- One of four supports that carry a drone's hatch plate, with a loudspeaker of about 0.35 kg on it, above the upper deck.
- Datum: top face of the deck, z up.
- Deck: 2 mm thick, 3.4 mm hole, reached from below.
- Hatch plate: underside at z 43.5, 2 mm thick, 3.0 mm hole countersunk to 5.6 mm. Nothing may stand above the plate.
- On the way up the support passes the canopy's roof and a foam seal, whose rim is 14 mm wide. The support, not the foam, must set the plate's height.
- The hatch is opened for service; the support stays on the deck.
- Landing shocks of 3 g; -20 to 40 °C.
- Needed: 480 a year.

A round post, 43.5 mm long, sets the plate's height and so the squeeze of the foam. At 6 mm across it leaves almost 4 mm of the 14 mm rim on each side for sealing.

Both ends are tapped, so each plate is held by its own screw and the hatch opens without disturbing the deck. The lower thread is M3, to suit the 3.4 mm hole. The upper one is M2.5, because its countersunk head sinks 1.55 mm into the 2 mm plate; an M3 head of the same form would sink 1.86 mm and almost cut through.

Each thread is 8 mm deep, with core hole below it, and the middle of the post stays solid. Aluminium 6061 bar is sawn, faced and tapped; the 0.3 mm end chamfers remove burrs that would tilt the post.

CAD program (build123d, mm):

```python
"""Top post."""

from build123d import *

PITCH = {2: 0.4, 2.5: 0.45, 3: 0.5, 4: 0.7, 6: 1}  # each screw in a metal thread takes medium threadlocker
PLATE = 2
ROOF_Z = 429.5
DECK_Z, BAY = 338, 46  # underside of the drone's lower deck, and the room between it and the upper deck, on which the post stands
DECK_TOP = DECK_Z + PLATE
UPPER_Z = DECK_TOP + BAY
UPPER_TOP = UPPER_Z + PLATE
TOP_SCREW = 2.5
GASKET_GAP = 2
TOP_Z = ROOF_Z + GASKET_GAP
POST_D, POST_TAP = 6, 8
Z = Vector(0, 0, 1)


def facing(point, direction):
    """A place whose z axis has that direction."""
    return Plane(tuple(point), z_dir=direction).location


def boss(at, along, d, length, mode=Mode.ADD):
    with Locations(facing(at, along)):
        Cylinder(d / 2, length, align=(Align.CENTER, Align.CENTER, Align.MIN), mode=mode)


def bore(at, along, d, depth, lead=0):
    boss(at, along, d, depth, Mode.SUBTRACT)
    if lead:
        with Locations(facing(at, along)):
            Cone(d / 2 + lead, d / 2, lead, align=(Align.CENTER, Align.CENTER, Align.MIN), mode=Mode.SUBTRACT)


def tapped(at, along, d, depth):
    """A blind thread, with three pitches of core hole under it."""
    bore(at, along, d, depth)
    bore(at, along, d - PITCH[d], depth + 3 * PITCH[d])


length = TOP_Z - UPPER_TOP
top = TOP_SCREW

with BuildPart() as part:
    Cylinder(POST_D / 2, length, align=(Align.CENTER, Align.CENTER, Align.MIN))
    chamfer(part.edges().filter_by(GeomType.CIRCLE), 0.3)
    tapped((0, 0, 0), Z, 3, POST_TAP)
    tapped((0, 0, length), -Z, top, POST_TAP)

result = part.part
```
